A drone's electronics bay needs a removable lid that continues the curved roof of its fuselage. Measured from the opening's front edge, the opening is 206 mm long, 128 mm wide in front and 116 mm at the rear, with 14 mm corners. Its sides lean outward by 30° toward the top, and the roof's crown falls 14 mm over the length. A ledge at each end lies 6 mm below the roof's surface. On the centreline, 9 and 197 mm from the datum, each ledge has a 10.3 mm pocket with a magnet of 10 x 3 mm, whose face is 7.5 mm below the crown. At 20 m/s the air may lift the lid with 6 N. The user can reach its underside through a neighbouring hatch. We build 600 a year, for dry weather.

The lid must sit flush, stay on against 6 N and come off without tools. I mould it in self-skinning rigid foam, which gives the double-curved surface and a closed skin in one shot. At 6 mm thick it fills the space above the ledges and weighs about 24.5 g.

The side edges lean with the opening, so the lid drops in like a plug, and the roof beside it has no feather edge. I leave 0.3 mm all round for moulding tolerance.

Two round pockets underneath, 10.3 mm wide and about 1.5 mm deep, take 3 mm magnets. These stand about 1.5 mm proud and enter the ledges' pockets, so they also stop the lid from sliding. About 4.5 mm of foam remains above them. The outside has no grip, because a hand pushes the lid up from inside. The magnets' pull still has to be tested against the 6 N.

The model, in build123d:

```python
"""Avionics hatch. It is pushed up from inside, through the battery's opening.

y runs aft and z up from the ground; the opening's front edge, from which the brief measures, lies at y = 40.
"""

import math
from functools import cache
from build123d import *

POD = [  # y, half width, bottom, top, height of the widest line, fullness above it and below it
    (-285, 39, 188, 266, 227, 2.0, 2.0),
    (-282, 43, 184, 270, 227, 2.0, 2.1),
    (-270, 49, 178, 274, 226, 2.2, 2.4),
    (-245, 55, 170, 280, 225, 2.5, 2.7),
    (-215, 60, 163, 285, 224, 2.8, 3.0),
    (-150, 68, 155, 296, 224, 3.4, 3.4),
    (-75, 75, 151, 306, 224, 3.4, 3.6),
    (30, 79, 150, 308, 225, 2.9, 3.5),
    (130, 79, 152, 305, 226, 2.8, 3.4),
    (230, 76, 158, 296, 226, 3.0, 3.2),
    (300, 72, 164, 288, 225, 3.0, 3.1),
    (450, 60, 177, 272, 220, 3.0, 3.0),
    (595, 49, 186, 259, 216, 3.0, 3.0),
    (700, 45, 190, 250, 215, 3.0, 3.0),
    (820, 44, 199, 232, 215, 3.0, 3.0),
    (880, 40, 208, 220, 214.5, 3.0, 3.0),
]
NOSE_Y = POD[0][0]
TAIL_Y = 599
FIT = 0.3  # play across a moulded or laser-cut seat
HATCHES = {  # y and half width of each corner, from front to rear
    "battery": [(-212, 43), (-140, 58), (-75, 61), (20, 59)],  # the neighbouring hatch, not built here
    "avionics": [(40, 64), (246, 58)],
}
CUP_Y, CUP_D, CUP_DEEP, CUP_LIP, CUP_WALL = -12, 18, 9, 0.8, 3.5  # the finger cup in the battery hatch
HATCH_R = 14
HATCH_GAP = 0.3
HATCH_T = 6
HATCH_LEAN = 30
MAGNET_D = 10
MAGNET_T = 3
MAGNET_IN = 9
MAGNET_DROP = 7.5
PLY = 3
Z = Vector(0, 0, 1)
CUT, KEEP = Mode.SUBTRACT, Mode.INTERSECT
ON_BASE = (Align.CENTER, Align.CENTER, Align.MIN)


def at(point, way=Z, along=None):
    """The place whose z points that way, and whose x points along."""
    return Plane(point, x_dir=along, z_dir=way).location


def rods(points, way, length, d, mode=Mode.ADD):
    """Posts, or with CUT holes, from each point that way."""
    with Locations(*[at(point, way) for point in points]):
        Cylinder(d / 2, length, align=ON_BASE, mode=mode)


def fair(rows, place):
    """The sizes at a place, on curves through the rows that never overshoot them; a row begins with its place."""
    k = min(max(sum(row[0] <= place for row in rows) - 1, 0), len(rows) - 2)

    def rate(i, j):
        i = min(max(i, 0), len(rows) - 2)
        return (rows[i + 1][j] - rows[i][j]) / (rows[i + 1][0] - rows[i][0])

    def slope(i, j):
        p, q = rate(i - 1, j), rate(i, j)
        return 2 * p * q / (p + q) if p * q > 0 else 0

    h = rows[k + 1][0] - rows[k][0]
    t = (place - rows[k][0]) / h
    return [(1 + 2 * t) * (1 - t) ** 2 * rows[k][j] + t * (1 - t) ** 2 * h * slope(k, j)
            + t * t * (3 - 2 * t) * rows[k + 1][j] + t * t * (t - 1) * h * slope(k + 1, j) for j in range(1, len(rows[0]))]


def pod_row(y):
    return fair(POD, y)


def round_points(y, half, mid, high, power):
    """Places along half a superellipse, from +x over its crown to -x."""
    turns = [(math.cos(k * math.pi / 16), math.sin(k * math.pi / 16)) for k in range(17)]
    return [Vector(0, y, mid) + Vector(half * c, 0, high * s) * (abs(c) ** power + abs(s) ** power) ** (-1 / power) for c, s in turns]


def half_round(y, half, mid, high, power):
    ends = [Z * (high * way * math.pi / 16) for way in (1, -1)]
    return Edge.make_spline(round_points(y, half, mid, high, power), ends, parameters=list(range(17)), scale=False)


def pod_halves(y, inset=0):
    """The sizes of the two superellipse halves that meet on the pod's widest line at y."""
    half, bottom, top, mid, above, below = pod_row(y)
    return [(y, half - inset, mid, top - inset - mid, above), (y, half - inset, mid, bottom + inset - mid, below)]


def stations(front, rear):
    """The places of a loft's sections; they close up toward the nose."""
    places = [front]
    while places[-1] < rear:
        places.append(places[-1] + min(1 + 0.35 * (places[-1] - NOSE_Y), 30))
    return [front + (y - front) * (rear - front) / (places[-1] - front) for y in places]


@cache
def pod(front, rear, inset=0):
    """The fuselage's outer body from front to rear, or what lies inset below its surface."""
    return Solid.make_loft([Wire([half_round(*half) for half in pod_halves(y, inset)]) for y in stations(front, rear)])


BODY = (NOSE_Y, TAIL_Y - PLY)


def roof_z(x, y):
    half, _, top, mid, above, _ = pod_row(y)
    return mid + (top - mid) * (1 - (x / half) ** above) ** (1 / above)


def hatch_plan(name, grow=0, lean=HATCH_LEAN):
    """A hatch's outline through the roof. Its sides lean outward, so that the shoulders have no feather edge."""
    rims = []
    for z in (260, 320):
        left = [(half + (z - roof_z(half, y)) * math.tan(math.radians(lean)), y) for y, half in HATCHES[name]]
        with BuildSketch(Plane.XY.offset(z)) as plan:
            Polygon(*left, *[(-x, y) for x, y in reversed(left)], align=None)
            if grow:
                offset(amount=grow, kind=Kind.INTERSECTION)
            fillet(plan.vertices(), HATCH_R + grow)
        rims.append(plan.sketch.face())
    return Solid.make_loft([rim.outer_wire() for rim in rims], True) if lean else Solid.extrude(rims[0], Z * 60)


def magnet_seats(name):
    """Where a hatch's two magnets meet the fuselage's."""
    return [Vector(0, y, round(pod_row(y)[2], 1) - MAGNET_DROP) for y in (HATCHES[name][0][0] + MAGNET_IN, HATCHES[name][-1][0] - MAGNET_IN)]


name = "avionics"
cup = False

floor = Vector(0, CUP_Y, round(pod_row(CUP_Y)[2]) - CUP_DEEP)
with BuildPart() as hatch:
    add(pod(*BODY))
    add(hatch_plan(name, -HATCH_GAP), mode=KEEP)
    add(pod(*BODY, HATCH_T), mode=CUT)
    rods(magnet_seats(name), Z, MAGNET_T, MAGNET_D + FIT, CUT)
    if cup:  # a fingertip grips under its lip, which strips off the mould while the foam is warm
        rods([floor - Z * CUP_WALL], Z, CUP_DEEP, CUP_D + 2 * (CUP_LIP + CUP_WALL))
        rods([floor], Z, 20, CUP_D, CUT)
        with Locations(floor):
            Cone(CUP_D / 2 + CUP_LIP, CUP_D / 2, CUP_DEEP - 3, align=ON_BASE, mode=CUT)

result = hatch.part
```
